Under each diagonal arm of a floating robot goes a buoyancy piece of at least 1.4 litres; twenty are needed a year. Use the craft's centre, x along the arm, and the deck's underside as height 0. The deck is round, radius 333, with a 120 mm wide arm ending at radius 511 and R100 blends. Docks need 48 mm clear beside the axes at ±45°, and the hull needs radius 220. A hull flange, 6 thick, lies under the deck out to radius 300, to 327 within 29° of each dock axis, and in a 24 mm ear to 326 on the arm. Steel sleeves of 10 mm pass at (451, 0), (485, ±30), (314, 0), (289, 135) and (302, 104), with 18 × 1.6 washers under the deck or flange. A 6 mm cable passes at (337, −22). The piece sits at the waterline in salt water and gets bumped.

A hollow float can leak, so I use solid closed-cell foam, routed from 30 mm board without any mould. The outline covers about 610 cm², which gives some 1.6 litres after the cut-outs. It follows the deck but stands 3 mm proud, so that soft foam meets a quay before the deck's edge does. The inner edge is at radius 225, and the sides stop 48 mm from the dock axes. A rebate 6 deep, with 1 mm to spare round the flange, lets the float lie flat against the deck. The foam can't carry bolt loads. The sleeves do that, and the foam only has 10.2 mm holes for them, with shallow 18.5 mm seats for the washers. A seventh hole of the same size passes the cable, so one cutter does all seven. The lower edge is rounded by 5 and the upper by 3 against chipping.

The part in CadQuery (millimetres):

```python
"""Float. Heights here are counted from the deck's top, which is 8 above its underside."""

import math
import cadquery as cq

DECK_T = 8
DECK_R = 333
ARM_W, ARM_R, ARM_BLEND = 120, 451, 100  # ARM_R: to the centre of the round tip
CELL_PITCH = 25.4
TIP_BOLTS = [(485, -30), (485, 30)]  # along and across an arm
ROOT_BOLT_R = 314
STRIP_R = 319
STRIP_BOLTS = (0, -20, -26)
WALL = 3
FLANGE_TOP = -DECK_T
FLANGE_BOTTOM = FLANGE_TOP - 2 * WALL
FLANGE_R, LOBE_R, LOBE_ANGLE, EAR_R = 300, 327, 29, 12
FLOAT_T, FLOAT_PROUD, FLOAT_INNER_R, FLOAT_EDGE, DOCK_GAP = 30, 3, 225, 5, 96
FLOAT_BOTTOM = -DECK_T - FLOAT_T
SLEEVE_D = 10
WASHER_T, WASHER_D = 1.6, 18  # a large washer lies wherever a sleeve ends on plastic; the M6 bolts take 3 N m
WASHER_SEAT = WASHER_D + 0.5
CELL_ROW = CELL_PITCH * math.sin(math.radians(60))
CABLE_CELL = (ARM_R - 4.5 * CELL_PITCH, -CELL_ROW)  # the opening that a thruster's cable drops through


def polar(r, angle):
    return r * math.cos(math.radians(angle)), r * math.sin(math.radians(angle))


def level(z):
    return cq.Workplane("XY", origin=(0, 0, z))


def rod(d, z0, z1, at):
    return level(z0).pushPoints(at).circle(d / 2).extrude(z1 - z0)


def at_radius(*radii):
    """A filter for upright edges that stand at one of these distances from the axis."""
    return lambda e: any(abs(math.hypot(e.Center().x, e.Center().y) - r) < 0.01 for r in radii)


ARM_BOLTS = [(ARM_R, 0), *TIP_BOLTS]
FLOAT_BOLTS = [(ROOT_BOLT_R, 0), *[polar(STRIP_R, 45 + a) for a in STRIP_BOLTS[1:]]]


def float_body():
    """One quarter of the deck's outline, with its arm along +x."""
    outer_r = DECK_R + FLOAT_PROUD
    width = ARM_W + 2 * FLOAT_PROUD
    deck = (
        level(FLOAT_BOTTOM)
        .circle(outer_r)
        .extrude(FLOAT_T)
        .union(level(FLOAT_BOTTOM).slot2D(2 * ARM_R + width, width).extrude(FLOAT_T))
        .edges("|Z")
        .filter(at_radius(outer_r))
        .fillet(ARM_BLEND - FLOAT_PROUD)
    )
    quarter = (
        level(FLOAT_BOTTOM)
        .moveTo(DOCK_GAP / 2, DOCK_GAP / 2)
        .rect(ARM_R, ARM_R, centered=False)
        .extrude(FLOAT_T)
        .rotate((0, 0, 0), (0, 0, 1), -45)
    )
    inner = level(FLOAT_BOTTOM).circle(FLOAT_INNER_R).extrude(FLOAT_T).rotate((0, 0, 0), (0, 0, 1), 180)
    return (
        deck.intersect(quarter)
        .cut(inner)
        .edges("|Z")
        .filter(lambda e: abs(e.Center().y) > e.Center().x / 2)  # the four corners at the dock gaps
        .fillet(7)
    )


def float_rebate():
    """Room for the flange: an ear on the arm's axis, between two lobes."""
    half_gap = 45 - LOBE_ANGLE
    fan = (
        cq.Workplane("XY")
        .polyline([(0, 0), polar(1.5 * LOBE_R, -half_gap), polar(1.5 * LOBE_R, half_gap)])
        .close()
        .extrude(FLANGE_BOTTOM)
    )
    ear = (
        cq.Workplane("XY")
        .center(ROOT_BOLT_R - 20, 0)
        .slot2D(40 + 2 * EAR_R, 2 * EAR_R)
        .extrude(FLANGE_BOTTOM)
    )
    flange = (
        cq.Workplane("XY")
        .circle(LOBE_R)
        .extrude(FLANGE_BOTTOM)
        .cut(fan)
        .union(cq.Workplane("XY").circle(FLANGE_R).extrude(FLANGE_BOTTOM))
        .union(ear)
        .edges("|Z")
        .filter(at_radius(FLANGE_R, LOBE_R))
        .fillet(8)
    )
    return flange.faces(">Z").wires().toPending().offset2D(1).extrude(FLANGE_BOTTOM, combine=False)


WASHER_SEATS = ((ARM_BOLTS, -DECK_T), (FLOAT_BOLTS, FLANGE_BOTTOM))

part = (
    float_body()
    .faces("<Z")
    .edges()
    .fillet(FLOAT_EDGE)
    .faces(">Z")
    .edges()
    .fillet(FLOAT_PROUD)
    .cut(float_rebate())
    .cut(rod(SLEEVE_D + 0.2, FLOAT_BOTTOM, 0, ARM_BOLTS + FLOAT_BOLTS + [CABLE_CELL]))
)
for spots, face in WASHER_SEATS:
    part = part.cut(rod(WASHER_SEAT, face - WASHER_T, 0, spots))

result = part
```
